A 140 mm toy robot of 68 g stands on two boots, and this is the right one, needed 200,000 times a year. Measured from the floor on the leg's axis, the leg ends at height 36 in a round stub 12.68 mm across and 8 mm long, split into a front and a back half by a 1.12 mm gap that runs across the figure; the two halves belong to separate body shells that the boot must hold together, and the front one has a springy tongue with a barb that stands 0.36 mm proud, its upper face at height 29.9. The other leg's axis is 32.4 mm away, the toy is played with indoors, and a child may pull the boot with 70 N.

Holding two half stubs together calls for a closed ring, so the boot is one piece: ABS, moulded in a split cavity with a core drawn out through the open sole. The sockets' 0.3 mm lead-ins widen upward, so an insert that draws off the top forms them.

The top has two half-round sockets in a 12.6 mm circle, with a 1.2 mm web between them. Against a 12.68 mm stub with a 1.12 mm gap, both are a light press and take up all play. The sockets are 6 mm deep and open into the hollow shaft, so the barb snaps out 0.1 mm below their edge. How far it holds toward 70 N has to be tested.

The hollow widens all the way down, which lets the core out and leaves walls of about 1.3 mm, thicker where the shaft flares toward its hem. The foot is about 45 mm long and 22 mm wide, and stays clear of its neighbour. Shin plate, hems and ankle ovals are shallow relief that draws with the two cavity halves.

The part in build123d (millimetres):

```python
"""Right boot. The origin is on the floor, on the leg's axis; y is up, z points to the toe, and the outer side is at -x."""

import functools
import math
from build123d import *

DRAFT = 1.5
GROOVE_W, GROOVE_DEPTH = 0.55, 0.35
SOFT = 0.25  # radius on the edges of shallow ornament
PIN_LEAD = 0.3
KNEE_H = 36
BACK_FULLNESS = 2.4
STUB_D = 12.6
STUB_WEB = 1.2
SOCKET_L = 6
BOOT_SHAFT = ((6.5, 0, 11.5, 16.2, 15.2, 2.3), (11, 0, 11.1, 15.4, 14, 2.3), (16, 0, 9.9, 13.4, 11.5, 2.3), (22, 0, 8.5, 10.4, 9, 2.3),
              (28, 0, 8.1, 8.8, 8.2, 2.3), (32, 0, 8.2, 8.7, 8.2, 2.3), (37, 0, 8.7, 9, 8.7, 2.3))
FOOT = ((-1, 0, 11.1, 26.6, 18.2, 3.6), (4.5, 0, 10.8, 25.6, 17.2, 3.3), (7, 0, 10.5, 23.8, 16, 2.8), (9, 0, 10.2, 20.7, 14.3, 2.4),
        (11, 0, 9.8, 17, 12.7, 2.2), (15, 0, 8.8, 11, 10, 2))
BOOT_ROOM = ((-2, 0, 9.9, 25.4, 17, 3.6), (4.5, 0, 9.5, 24.1, 15.8, 3.3), (7, 0, 9.2, 21.8, 14.5, 2.8), (9, 0, 8.9, 18.2, 12.7, 2.4),
             (12, 0, 8.6, 12.8, 10.7, 2.2), (16, 0, 8.2, 10.9, 9.5, 2.2), (22, 0, 7.2, 8.9, 7.6, 2.2), (KNEE_H - SOCKET_L, 0, 6.6, 7.2, 6.7, 2.2))
HEM = ((-19, 14), (-14.4, 11.7), (-9, 8.5), (-4, 7.5), (0, 7.3), (4, 7.6), (9.5, 9.5), (14.6, 13.4), (19, 17))  # depth, height
HEM_LIP_FRONT = ((0, 15.5), (5, 14.6), (8.3, 12), (10, 7.4))
HEM_LIP_BACK = ((0, 13.5), (5, 12.6), (8.2, 10.3), (9.8, 7.2))
HEM_LIP_RISE = 0.4
SHIN_PLATE = ((0, 30.8), (5, 30.2), (5.2, 27.5), (4.4, 24.4), (6.6, 22.4), (5.4, 13.9), (0, 15))
SHIN_MARGIN, SHIN_RISE = 0.7, 0.3  # on the front
ANKLE_OVALS = ((15.8, 6.5, 6.2, 0.55), (15.7, 4.6, 3.8, 1))
ANKLE_LINE = ((8.9, 17), (7, 13.2))
INSTEP = ((5.5, 0, 8.3, 22.6, 6, 2.5), (8.4, 0, 8.5, 22.3, 6, 2.5), (10.2, 0, 8.4, 20.6, 6, 2.5), (11.8, 0, 7.8, 16.8, 6, 2.4), (14, 0, 6.5, 10, 6, 2.2))
INSTEP_BAND, INSTEP_BAND_RISE = (8, 17), 0.4  # half width, depth
BOOT_RIM = 0.4
TOE_CAP, TOE_CAP_RISE = ((8.8, 4.8), (8.8, -3)), 0.6
HEEL_RIDGE, HEEL_RIDGE_RISE = ((0, 7.8), (5, 7.2), (8.6, 4.4), (4.6, 5.8), (0, 6.2)), 0.35
FRONT, BACK = 1, -1
FAR = 60
GENTLE = 32  # an outline flows through a corner that turns by fewer degrees


def slope(degrees):
    return math.tan(math.radians(degrees))


def both_sides(half):
    """A symmetric outline from its right half."""
    return [*half, *((-x, y) for x, y in reversed(half) if x)]


def even(rows, count=16):
    """Rows at even steps, on curves that pass through the given ones without overshooting."""
    steps = [math.hypot(b[0] - a[0], max(abs(v - u) for u, v in zip(a[1:5], b[1:5]))) for a, b in zip(rows, rows[1:])]
    rates = [[(v - u) / h for u, v in zip(a, b)] for a, b, h in zip(rows, rows[1:], steps)]
    slopes = [rates[0], *([2 * p * q / (p + q) if p * q > 0 else 0 for p, q in zip(a, b)] for a, b in zip(rates, rates[1:])), rates[-1]]
    out = []
    for i in range(count):
        s, k = i * sum(steps) / (count - 1), 0
        while k < len(steps) - 1 and s > steps[k]:
            s, k = s - steps[k], k + 1
        t, h = s / steps[k], steps[k]
        out.append([(1 + 2 * t) * (1 - t) ** 2 * a + t * (1 - t) ** 2 * h * p + t * t * (3 - 2 * t) * b + t * t * (t - 1) * h * q
                    for a, b, p, q in zip(rows[k], rows[k + 1], slopes[k], slopes[k + 1])])
    return out


def grown(rows, rise):
    """Height, left, right, front, back and fullness of the surface that stands rise above the rows'."""
    rims = [(y, half - x, half + x, front, back, n) for y, x, half, front, back, n in even(rows)]
    out = []
    for k, rim in enumerate(rims):
        a, b = rims[max(k - 1, 0)], rims[min(k + 1, len(rims) - 1)]
        flares = [(b[i] - a[i]) / (b[0] - a[0]) for i in range(1, 5)]
        lift = -rise * math.sin(math.atan((flares[2] + flares[3]) / 2))
        left, right, front, back = (r + f * lift + rise * math.hypot(1, f) for r, f in zip(rim[1:5], flares))
        out.append((rim[0] + lift, -left, right, front, back, rim[5]))
    return out


def arch(y, x0, x1, depth, n):
    """Half a section, from x1 over depth to x0; it leans in from the seam by the draft."""
    middle, half, lean, step = (x0 + x1) / 2, (x1 - x0) / 2, slope(DRAFT) * abs(depth), math.pi / 12
    points = []
    for k in range(13):
        c, s = math.cos(k * step), math.sin(k * step) * (k < 12)
        r = (abs(c) ** n + s ** n) ** (-1 / n)
        points.append(Vector(middle + (half - lean * r * s) * r * c, y, depth * r * s))
    ends = [Vector(-lean, 0, way * depth) * step for way in (1, -1)]
    return Edge.make_spline(points, ends, parameters=list(range(13)), scale=False)


@functools.cache
def half_body(rows, side, rise=0):
    """The front or back half of a sculpted body, lying on its seam."""
    arches = [arch(y, x0, x1, front, n) if side == FRONT else arch(y, x0, x1, back, min(n, BACK_FULLNESS))
              for y, x0, x1, front, back, n in grown(rows, rise)]
    skin = Shell.make_loft([Wire([a]) for a in arches]).face()
    rims = skin.edges().sort_by(lambda e: e.center().Z)
    chords = [Edge.make_line(e @ 0, e @ 1) for e in rims[2:]]
    caps = [Face(Wire([e, chord])) for e, chord in zip(rims[2:], chords)]
    return Solid(Shell([skin, *caps, Face(Wire([*rims[:2], *chords]))])).fix()


@functools.cache
def whole_body(rows, rise=0):
    """A sculpted body, front and back in one."""
    return Solid.make_loft([Wire([arch(y, x0, x1, front, n), arch(y, x0, x1, -back, min(n, BACK_FULLNESS))])
                            for y, x0, x1, front, back, n in grown(rows, rise)])


def outline(points, corner=0, inset=0):
    """A face inside the points by inset. Its corners are rounded, as far as their sides have room."""
    points = [Vector(p) for p in points]
    if sum(a.cross(b).Z for a, b in zip(points, points[1:] + points[:1])) < 0:
        points.reverse()
    corners = lambda ps: zip(ps[-1:] + ps[:-1], ps, ps[1:] + ps[:1])
    inward = lambda a, b: Vector(0, 0, 1).cross(b - a).normalized()
    points = [p + (inward(a, p) + inward(p, b)) * (inset / (1 + inward(a, p).dot(inward(p, b)))) for a, p, b in corners(points)]
    with BuildSketch() as sketch:
        with BuildLine():
            if corner:
                bends = []
                for a, p, b in corners(points):
                    turn = (p - a).get_angle(b - p)
                    run = min(corner * slope(turn / 2) if turn > GENTLE else FAR, 0.45 * (p - a).length, 0.45 * (b - p).length)
                    bends.append(TangentArc(p + (a - p).normalized() * run, p + (b - p).normalized() * run, tangent=p - a))
                for a, b in zip(bends, bends[1:] + bends[:1]):
                    Line(a @ 1, b @ 0)
            else:
                Polyline(*points, close=True)
        make_face()
    return sketch.sketch


def slab(face, depth=FAR / 2, lean=0, edge=0):
    """A face raised along z; its sides lean in by so many degrees, and edge rounds its top."""
    with BuildPart() as part:
        extrude(face, depth, dir=(0, 0, 1))
        if lean:
            draft(part.faces().sort_by(Axis.Z)[1:-1], Plane.XY.offset(face.center().Z), lean)
        if edge:
            fillet(part.faces().sort_by(Axis.Z)[-1].edges(), edge)
    return part.part


def relief(body, cutter, edge=0):
    """The share of a body that lies in the cutter; edge rounds the rim of its skin."""
    with BuildPart() as part:
        add(body)
        add(cutter, mode=Mode.INTERSECT)
        if edge:
            skins = [f for f in part.faces() if f.geom_type in (GeomType.BSPLINE, GeomType.SPHERE) or f.normal_at().Z > 0.9]
            fillet([e for f in skins for e in f.edges() if e.center().Z > 0.01], edge)
    return part.part


def sunk(face, body, edge=0):
    """A cutter that sinks a face down to the body; edge rounds the rim of its floor."""
    with BuildPart() as part:
        extrude(face, FAR / 2, dir=(0, 0, 1))
        add(body, mode=Mode.SUBTRACT)
        if edge:
            fillet([e for f in part.faces() if f.normal_at().Z < -0.1 for e in f.edges()], edge)
    return part.part


def side_oval(y, half_length, half_width):
    """A cutter for an oval on a limb's outer side."""
    with BuildPart() as part:
        with BuildSketch(Plane.YZ.offset(5)):
            with Locations((y, 0)):
                Ellipse(half_length, half_width)
        extrude(amount=FAR / 2)
    return part.part


def above_hem():
    with BuildPart() as part:
        with BuildSketch(Plane.ZY):
            with BuildLine():
                hem = Spline(*HEM)
                Polyline(hem @ 1, (HEM[-1][0], FAR), (HEM[0][0], FAR), hem @ 0)
            make_face()
        extrude(amount=FAR / 2, both=True)
    return part.part


@functools.cache
def make_left_boot():
    (x0, y0), (x1, y1) = ANKLE_LINE
    ankle_line = outline([(x0, y0), (x0 + GROOVE_W, y0), (x1 + GROOVE_W, y1), (x1, y1)])
    with BuildPart() as shaft:
        add(whole_body(BOOT_SHAFT))
        bed = half_body(BOOT_SHAFT, FRONT, -GROOVE_DEPTH)
        add([sunk(outline(both_sides(SHIN_PLATE), 1.2), bed, SOFT), sunk(ankle_line, bed)], mode=Mode.SUBTRACT)
        add(relief(half_body(BOOT_SHAFT, FRONT, SHIN_RISE), slab(outline(both_sides(SHIN_PLATE), 0.8, SHIN_MARGIN)), 0.5))
        add(relief(half_body(BOOT_SHAFT, FRONT, HEM_LIP_RISE), slab(outline(both_sides(HEM_LIP_FRONT), 0.5)), 0.35))
        add(relief(half_body(BOOT_SHAFT, BACK, HEM_LIP_RISE), slab(outline(both_sides(HEM_LIP_BACK), 0.5)), 0.35).mirror(Plane.XY))
        for y, half_length, half_width, rise in ANKLE_OVALS:
            half = relief(half_body(BOOT_SHAFT, FRONT, rise), side_oval(y, half_length, half_width), 0.3)
            add(half + half.mirror(Plane.XY))
        add(above_hem(), mode=Mode.INTERSECT)
    with BuildPart() as band:
        with BuildSketch(Plane.XZ):
            Ellipse(*INSTEP_BAND)
        extrude(amount=-KNEE_H)
    with BuildPart() as part:
        add(whole_body(FOOT))
        add(half_body(INSTEP, FRONT))
        add(relief(half_body(INSTEP, FRONT, INSTEP_BAND_RISE), band.part))
        add(relief(half_body(FOOT, FRONT, TOE_CAP_RISE), slab(outline(both_sides(TOE_CAP), 2))))
        add(relief(half_body(FOOT, BACK, HEEL_RIDGE_RISE), slab(outline(both_sides(HEEL_RIDGE), 0.4)), SOFT).mirror(Plane.XY))
        add(shaft.part)
        Box(FAR, KNEE_H, FAR, align=(Align.CENTER, Align.MIN, Align.CENTER), mode=Mode.INTERSECT)
        chamfer(part.faces().sort_by(Axis.Y)[-1].edges(), BOOT_RIM)
        add(whole_body(BOOT_ROOM), mode=Mode.SUBTRACT)
        with BuildSketch(Plane.XZ.offset(-KNEE_H)):
            Circle(STUB_D / 2)
            Rectangle(FAR, STUB_WEB, mode=Mode.SUBTRACT)
        extrude(amount=KNEE_H / 2, mode=Mode.SUBTRACT)
        chamfer([e for w in part.faces().sort_by(Axis.Y)[-1].inner_wires() for e in w.edges()], PIN_LEAD)
    return part.part


result = mirror(make_left_boot(), Plane.YZ)
```
